We need the thumb piece for a three-position slide switch on the rear of a pipette pump. The switch lever is 2.0 x 1.5 mm, the 2.0 along its travel, and ends 1.7 mm above the housing's rear face. It moves 2 mm either way from the middle, against detents of 2 N. It comes through a slot of 8.6 x 4.4 mm in a battery cover with a 2 mm wall, and the slot should stay hidden in all three positions.

The cover slides off only once this piece is gone, so a user must be able to pull it off with a fingernail, at 10 to 15 N, and push it back on many times. It is wiped with 70% ethanol. 20,000 a year.

The lever stands only 1.7 mm proud, too little to hold a cap that must resist a thumb. So I let a socket of 4.1 x 3.5 mm reach 1.7 mm below the cap, into the slot, which gives about 3.3 mm of grip. At full travel the socket still clears the slot's ends by 0.25 mm.

The hole is 2.2 x 1.6 mm, with two small round ribs 1.8 mm apart. They are crushed by 0.1 mm each on the 2.0 mm lever, so the grip doesn't hang on a close moulding tolerance.

The cap is 14 mm long. Shifted by 2 mm it still reaches 5 mm past the slot's middle, and the slot ends at 4.3 mm. It is 8 mm wide and 3.3 mm high, with rounded top edges. A notch 7 mm wide under one long side takes the fingernail. Moulded ABS suits the small snug socket and the wiping.

CAD program (CadQuery, mm):

```python
"""Mode cap."""

import cadquery as cq

KNOB_W, KNOB_H, KNOB_T = 14, 8, 3.3

face = cq.Sketch().rect(KNOB_W, KNOB_H).vertices().fillet(1.5)

# two crush ribs grip the lever
socket = (
    cq.Sketch()
    .rect(2.2, 1.6)
    .push([(-1.2, 0), (1.2, 0)])
    .circle(0.3, mode="s")
)

result = (
    cq.Workplane("XY")
    .placeSketch(face)
    .extrude(KNOB_T, taper=2)
    .faces(">Z")
    .edges()
    .fillet(0.7)
    # a thumbnail lifts it off here before the cover is opened
    .cut(cq.Workplane("XY", origin=(0, -KNOB_H / 2, 0)).box(7, 3, 2.4))
    # socket for the switch lever
    .union(cq.Workplane("XY").box(4.1, 3.5, 3.4))
    .cut(cq.Workplane("XY").placeSketch(socket).extrude(1.75, both=True))
)
```
